Under the carriage of our press we need a solid block that passes the jack's force into the pressing nose. The carriage is only 2.5 mm sheet, S235. Above it are a 2 mm plate and the jack, whose floor carries oil at 796 bar over a 56 mm bore, 196 kN in all. The block must back that floor.

Datum is the carriage's underside, on the jack's axis:

- Centre on the 13 mm hole through the sheet. Nothing may stand above the sheet's top.
- The nose comes up from below and is forced in last. Its root is 34.04 mm in diameter, it enters by 15 mm, and its end face is 33 mm across.
- Two screw heads, 13 mm across, sit 42 mm to left and right. Keep within 65 mm diameter and 42 mm depth.

The nose must not be welded. Damp rooms, 3,000 a year.

The block is a turned disc with a socket, 55 mm across, so it backs nearly the whole 56 mm bore and the sheet is squeezed instead of bent. Over the ring outside the 13 mm hole the sheet bears 196,000 / 2,243 mm² = 87 MPa. 

S355 welds well to the carriage and is strong enough for the nose, which presses on the socket's floor with 196,000 / 838 mm² = 234 MPa. The floor is 18 mm thick. Load that spreads at 45 degrees from 33 to 55 mm needs 11 mm, so it reaches the full width.

The socket is 34 mm in diameter and 15 deep, 0.04 tight on the nose. Socket and floor are turned in one chucking, so the nose seats squarely on the floor. 

A 12 mm spigot, 2 mm high, centres the boss and stays below the sheet's top. A 5 mm hole lets the air out as the nose goes in.

The part in build123d (millimetres):

```python
"""Nose boss. It bears on the carriage at z = 0, where its spigot centres it. The hole lets the air out of the socket."""

from build123d import *

NOSE_ROOT_D = 34
BOSS_D, BOSS_H, BOSS_FLOOR, BOSS_SPIGOT_D, BOSS_SPIGOT_H, BOSS_VENT_D = 55, 33, 18, 12, 2, 5
CORNER_RADIUS = 0.5


def half_section(*outline):
    """The half section of a round piece, corner by corner: radius, z and, if the corner is rounded, its fillet."""
    with BuildSketch(Plane.XZ) as section:
        Polygon(*(corner[:2] for corner in outline), align=None)
        for r, z, size in (corner for corner in outline if len(corner) == 3):
            fillet(section.vertices().sort_by_distance((r, z))[0], size)
    return section.sketch


outer, socket, spigot, vent = BOSS_D / 2, NOSE_ROOT_D / 2, BOSS_SPIGOT_D / 2, BOSS_VENT_D / 2
with BuildPart() as boss:
    revolve(half_section((vent, BOSS_SPIGOT_H), (spigot - 0.5, BOSS_SPIGOT_H), (spigot, BOSS_SPIGOT_H - 0.5), (spigot, 0, CORNER_RADIUS), (outer, 0),
                         (outer, 1 - BOSS_H), (outer - 1, -BOSS_H), (socket + 0.5, -BOSS_H), (socket, 1.5 - BOSS_H),
                         (socket, -BOSS_FLOOR, CORNER_RADIUS), (vent, -BOSS_FLOOR)), Axis.Z)

result = boss.part
```
